In a soldering robot's head, this plate joins two rail blocks to the bearing housing of the turning iron, and moves up and down with them.

Datum: the lower block's centre, on its mounting face.

- Blocks: 35 mm apart vertically, each with four M3 threads, 3.5 mm deep, on 20 mm across and 15 mm along.
- Housing: a flat flange in front, 54 mm wide, held by M4 screws 23 mm either side, at heights 2 and 26 mm. It covers some of the blocks' screws.
- A shelf lies below, its top at -14 mm.
- At the top of the travel, 6 mm up, the plate must meet a buffer of 8 mm diameter. The buffer's axis is 22.5 mm to the right and 4 mm forward, its end at 42 mm.
- The plate that holds the buffer begins 15.8 mm to the right, with its underside at 52 mm.
- The ball screw's bearing block is fixed beside the path, at heights from 12 to 32 mm. Its cap comes nearest, and begins 27.5 mm to the right.
- Moving weight 40 N; drive up to 330 N.
- 400 needed yearly.

Two patterns of screws share one small plate, and the housing sits on top of the first. The heads of the blocks' screws therefore lie in counterbores 5 mm deep. An M3 head is 3 mm high, so it stays 2 mm under the flange. Of the 8 mm thickness, 3 mm remain under the heads, and an M3 x 6 reaches 3 mm into the block. The same 8 mm give the housing's M4 screws a thread of twice their diameter.

The plate is 54 mm wide, like the flange, and runs from the shelf to 47 mm. Its right edge, at 27 mm, passes the bearing block's cap with 0.5 mm between them. The M3 holes let the plate shift 0.2 mm either way, and the bearing block is fitted only after the housing has covered some of the blocks' screws. The plate is therefore pushed to the left while these are tightened, and the gap is checked once the bearing block is in. At the top of the travel the upper edge rises past the underside of the buffer's plate. The upper right corner is therefore cut away from 14.8 mm outward, which leaves 1 mm beside that plate. The floor of the notch, at 36 mm, meets the buffer after exactly 6 mm.

It is milled from 6061-T6 from both sides.

CAD program (FreeCAD, mm):

```python
"""Z slide. x runs to the right, y to the rear and z up; the brief's datum lies at (-20, -13, 150)."""

import FreeCAD as App
import Part
from FreeCAD import Vector

BACK = Vector(0, 1, 0)
SIDES = (-1, 1)
CLEAR = {2.5: 2.9, 3: 3.4, 4: 4.5, 5: 5.5, 6: 6.6, 8: 9}
COUNTERBORE = {3: 6.2, 4: 7.8, 5: 9.5, 6: 10.5, 8: 14.5}
RAIL_12 = (190, 12, 8, 25, 8, 4.5, 13, 3, 27, 34.7, 21.7, 15, 20, 3.5)
OVERRUN = 3
SHAFT_AT = (-20, -65)
Z_UP = 3
Z_BLOCKS = (150, 185)
BUFFER = (8, 10)
MOUNT_Z = 202
SHELF_Z = 128
SHELF_T = 8
SHELF_TOP = SHELF_Z + SHELF_T
SLIDE_X, SLIDE_T, SLIDE_TOP, SLIDE_NOTCH = (-47, 7), 8, 197, -5.2  # the notch meets the top buffer
SLIDE_FACE = -RAIL_12[6] - SLIDE_T
SLIDE_SINK = 5  # the heads of the blocks' screws lie well under the R housing's flange
HOUSING_BOLTS = [(SHAFT_AT[0] + s * 23, z) for s in SIDES for z in (152, 176)]


def grid(a, b, about=(0, 0)):
    return [(about[0] + i * a / 2, about[1] + k * b / 2) for i in SIDES for k in SIDES]


def on_y(y, points):
    return [Vector(x, y, z) for x, z in points]


def holes(points, way, d, depth):
    return [Part.makeCylinder(d / 2, depth, p, way) for p in points]


def tapped(points, way, m, depth):
    """Threads at their major diameter."""
    return holes(points, way, m, depth)


def counterbored(points, way, m, depth, sink):
    return holes(points, way, CLEAR[m], depth) + holes(points, way, COUNTERBORE[m], sink)


Z_BLOCK_SCREWS = [p for z in Z_BLOCKS for p in grid(RAIL_12[12], RAIL_12[11], (SHAFT_AT[0], z))]

(left, right), step = SLIDE_X, MOUNT_Z - BUFFER[1] - Z_UP - OVERRUN
outline = on_y(SLIDE_FACE, [(left, SHELF_TOP), (right, SHELF_TOP), (right, step), (SLIDE_NOTCH, step), (SLIDE_NOTCH, SLIDE_TOP), (left, SLIDE_TOP)])
slide = Part.Face(Part.makePolygon(outline + outline[:1])).extrude(BACK * SLIDE_T)
notch_corner = Vector(SLIDE_NOTCH, SLIDE_FACE + SLIDE_T / 2, step)
slide = slide.makeFillet(3.5, [e for e in slide.Edges if e.CenterOfMass.distanceToPoint(notch_corner) < 0.01])
slide = slide.cut(counterbored(on_y(SLIDE_FACE, Z_BLOCK_SCREWS), BACK, 3, SLIDE_T, SLIDE_SINK))
slide = slide.cut(tapped(on_y(SLIDE_FACE, HOUSING_BOLTS), BACK, 4, SLIDE_T))

result = slide
Part.show(result)
```
